A white panel is wanted for the middle of a robot figure's belly. It is removable and carries no load beyond a visitor's hand.

Heights are from the floor; x is from the body's centre line.

- The skin is 128 to 133 mm in front of the body's axis and curves back by about 8 mm at x = 60.
- The side panels' inner edges are at x = 64 at height 1,020, 63 at 1,142, 52 at 1,227 and 48 at 1,287, mirrored on the right. The chest panels begin at about 1,302. A dark band should show under the chest.
- Six M4 threaded bosses: x = ±32 at 1,258, ±53 at 1,143 and ±54 at 1,043. Their faces are 3.9 mm under the skin.
- The dark body is 4.5 mm under the skin. Above 1,266 its ribs at x = ±13 and ±30 rise to 3.3 mm under it.
- Indoors; three a year.

The ribs settle the wall: with 3.3 mm between them and the skin, a 3 mm panel clears them by 0.3.

The panel runs from 1,034 to 1,292, so it is 258 mm tall. That is a long piece for a resin machine but an easy one for a filament printer, and its plain surface needs no fine detail. It is printed in PETG, standing on its lower edge, then sanded and painted white.

The outline narrows upward to a rounded top, following the side panels with a slim gap and leaving the dark band under the chest. The two lower corners are rounded to 2.5 mm.

At the six bosses, 9.4 mm pads reach back to 3.9 mm, so the screws pull on solid plastic. Flat seats, 0.6 mm deep, give the heads an even bearing on the curve.

The model, in CadQuery:

```python
"""Abdomen panel."""

import math
from itertools import pairwise
import cadquery as cq

SHELL = 3
CORE_GAP = 1.5
CORE = SHELL + CORE_GAP  # depths under the white skin
CORNER_R = 2.5
SEAT_D, SEAT_DEEP, PAD_D, PAD_DEEP = 8.6, 0.6, 9.4, 3.9
CLEAR = {4: 4.5, 5: 5.5, 6: 6.6, 8: 9, 10: 11}  # ISO 273 medium
FAR = 400
TORSO = ((1000, -146, 146, -119, 106, 10, 2.3, 3.4), (1030, -156, 156, -128, 111, 10, 2.3, 3.6), (1065, -159, 159, -130, 112, 10, 2.3, 3.6),
         (1140, -154, 154, -132, 111, 14, 2.3, 3.7), (1240, -153, 153, -132, 112, 14, 2.3, 3.7), (1310, -158, 158, -133, 113, 10, 2.7, 3.4),
         (1385, -162, 162, -132, 113, 8, 2.8, 3.0), (1425, -166, 166, -125, 112, 10, 2.6, 2.7), (1462, -186, 186, -113, 108, 15, 2.15, 2.3),
         (1497, -208, 208, -96, 101, 18, 2.05, 2.1), (1526, -206, 206, -77, 89, 20, 2.0, 2.0), (1547, -184, 184, -66, 80, 25, 1.95, 2.1),
         (1564, -140, 140, -57, 72, 26, 1.8, 2.1), (1574, -88, 88, -53, 67, 20, 1.8, 2.1), (1587, -63, 63, -51, 63, 14, 1.9, 2.1),
         (1608, -53, 53, -53, 57, 6, 2.0, 2.0))
ABDOMEN = ((-61, 1034), (61, 1034), [(60, 1142), (51, 1211), (42, 1260), (26, 1284), (0, 1292), (-26, 1284), (-42, 1260), (-51, 1211), (-60, 1142), (-61, 1034)])
SCREWS = [(side * x, z) for side in (1, -1) for x, z in ((32, 1258), (53, 1143), (54, 1043))]


def eased(rows, step):
    """Rows at even steps along the surface, on curves that pass through the given rows without overshoot."""
    spans = [math.hypot(b[0] - a[0], max(abs(v - u) for u, v in zip(a[1:5], b[1:5]))) for a, b in pairwise(rows)]
    rates = [[(v - u) / h for u, v in zip(a, b)] for (a, b), h in zip(pairwise(rows), spans)]
    slopes = [rates[0], *([2 * p * q / (p + q) if p * q > 0 else 0 for p, q in zip(a, b)] for a, b in pairwise(rates)), rates[-1]]
    count, out = max(round(sum(spans) / step), 12), []
    for i in range(count + 1):
        s, k = i * sum(spans) / count, 0
        while k < len(spans) - 1 and s > spans[k]:
            s, k = s - spans[k], k + 1
        t, h = s / spans[k], spans[k]
        out.append([(1 + 2 * t) * (1 - t) ** 2 * a + t * (1 - t) ** 2 * h * p + t * t * (3 - 2 * t) * b + t * t * (t - 1) * h * q
                    for a, b, p, q in zip(rows[k], rows[k + 1], slopes[k], slopes[k + 1])])
    for _ in range(2):
        out = [out[0], *([(p + 2 * q + r) / 4 for p, q, r in zip(*three)] for three in zip(out, out[1:], out[2:])), out[-1]]
    return out


def ring(row, angles):
    """Points round one row; angles count from the front toward +x."""
    z, x0, x1, front, back, widest, n_front, n_back = row
    points = []
    for angle in angles:
        s, c = math.sin(math.radians(angle)), math.cos(math.radians(angle))
        depth, n = (widest - front, n_front) if c > 0 else (back - widest, n_back)
        size = (abs(s) ** n + abs(c) ** n) ** (-1 / n)
        points.append(cq.Vector((x0 + x1) / 2 + (x1 - x0) / 2 * s * size, widest - depth * c * size, z))
    return points


def lofted(rings, within=0.04):
    wall = cq.Face.makeSplineApprox([[*points, points[0]] for points in rings], tol=within, minDeg=3, maxDeg=3)
    ends = [cq.Face.makeFromWires(cq.Wire.assembleEdges([rim])) for rim in wall.Edges() if rim.IsClosed()]
    return cq.Solid.makeSolid(cq.Shell.makeShell([wall, *ends]))


def form(rows, inset=0):
    """The smooth solid through the rows, or the one that lies inset under its skin."""
    step, count = 10, 48
    rings = [ring(row, [180 + 360 * k / count for k in range(count)]) for row in eased(rows, step)]
    moved = []
    for i, points in enumerate(rings):
        below, above = rings[max(i - 1, 0)], rings[min(i + 1, len(rings) - 1)]
        moved.append([p - (points[(k + 1) % count] - points[k - 1]).cross(above[k] - below[k]).normalized() * inset for k, p in enumerate(points)])
    for end in (0, -1):
        level = sum(p.z for p in moved[end]) / count
        moved[end] = [cq.Vector(p.x, p.y, level) for p in moved[end]]
    return lofted(moved)


def outline(points, corner):
    """A symmetric outline in the XZ plane: a level base under a curve, with round corners between them."""
    _, (x, base), rest = points
    curve = cq.Edge.makeSpline([cq.Vector(px, 0, pz) for px, pz in ((x, base), *rest)])
    low, high = 0, 0.05  # the share of the curve that the corner takes
    for _ in range(50):
        share = (low + high) / 2
        if curve.positionAt(share).z + corner * curve.tangentAt(share).x < base + corner:
            low = share
        else:
            high = share
    foot = curve.positionAt(low).x - corner * curve.tangentAt(low).z
    left, right = cq.Vector(-foot, 0, base), cq.Vector(foot, 0, base)
    leaving = curve.tangentAt(1 - low)
    curve = curve.trim(curve.paramAt(low), curve.paramAt(1 - low))
    return cq.Wire.assembleEdges([
        cq.Edge.makeLine(left, right),
        cq.Edge.makeTangentArc(right, cq.Vector(1, 0, 0), curve.startPoint()),
        curve,
        cq.Edge.makeTangentArc(curve.endPoint(), leaving, left),
    ])


def on_skin(body, places):
    """A plane on the front of a form at each x and z, its z pointing outward."""
    wall = next(face for face in body.Faces() if face.geomType() == "BSPLINE")
    found = []
    for x, z in places:
        ray = cq.Edge.makeLine(cq.Vector(x, 0, z), cq.Vector(x, -FAR, z))
        point = min((v.Center() for v in ray.intersect(body).Vertices()), key=lambda p: p.y)
        normal = wall.normalAt(point)
        found.append(cq.Plane(origin=point, normal=normal * (-1 if normal.y > 0 else 1)))
    return found


def rod(plane, d, start, end):
    return cq.Workplane(plane).workplane(offset=start).circle(d / 2).extrude(end - start)


# All that lies within the outline as seen from the front
region = cq.Solid.extrudeLinear(outline(ABDOMEN, CORNER_R), [], cq.Vector(0, -FAR, 0))

# The white shell of the form, within the region
torso = form(TORSO)
panel = cq.Workplane(obj=torso).intersect(cq.Workplane(obj=region)).cut(cq.Workplane(obj=form(TORSO, SHELL)))

# A pad inside, a flat seat outside and a clearance hole for each screw
spots = on_skin(torso, SCREWS)
for spot in spots:
    panel = panel.union(rod(spot, PAD_D, -PAD_DEEP, -SHELL / 2 - SEAT_DEEP))
for spot in spots:
    panel = panel.cut(rod(spot, CLEAR[4], -CORE, CORE)).cut(rod(spot, SEAT_D, -SEAT_DEEP, CORE))

result = panel
```
